- The fulcrum of a jack's pump lever.
- It passes through, from outside to inside on each side: a 3 mm fork cheek, a 3 mm link, and in the middle a spacer 6 mm long.
- The cheeks' outer faces are 18.5 mm apart and their inner faces 12.5 mm. All holes are 8.2 mm.
- The links pull against the cheeks with up to 7.6 kN in all, once every pump stroke.
- Links and spacer must stay free to turn, through about 60° against the fork.
- The joint is never taken apart.
- 50,000 a year; wet and dirty surroundings.

Since nobody takes this joint apart, a headed rivet is the cheapest fulcrum. It is 8 mm in diameter, cold headed from 23MnB4 and left unhardened so that its tail can be upset in assembly.

Each side carries 3.8 kN. Shear is 3,800 / 50.3 mm² = 76 MPa. Between the middles of link and cheek there is 3.25 mm of arm, which gives about 245 MPa in bending.

Both heads are 12 mm across and 2.2 mm high, flat underneath, and cover the 8.2 mm holes well. The second head is set to a stop, with 18.5 mm between the heads. The cheeks are then held but not squeezed together, and the 12 mm stack of links and spacer keeps its 0.5 mm of side play.

The model, in FreeCAD:

```python
"""Rivet."""

import FreeCAD as App
import Part
from FreeCAD import Vector

RIVET_D = 8
SOCKET_T = 3
CHEEK_GAP = 12.5
CHEEK_X = CHEEK_GAP / 2 + SOCKET_T


def turned(*profile):
    """Revolves a profile of (diameter, z) points about Z."""
    points = [Vector(d / 2, 0, z) for d, z in profile]
    face = Part.Face(Part.makePolygon(points + points[:1]))
    return face.revolve(Vector(0, 0, 0), Vector(0, 0, 1), 360)


def flat_head(d):
    return [(d, 0), (1.5 * d, 0), (1.5 * d, 1.4), (1.5 * d - 2, 2.2), (0, 2.2)]


rivet = turned(*flat_head(RIVET_D), *[(d, -2 * CHEEK_X - z) for d, z in flat_head(RIVET_D)[::-1]])

result = rivet
Part.show(result)
```
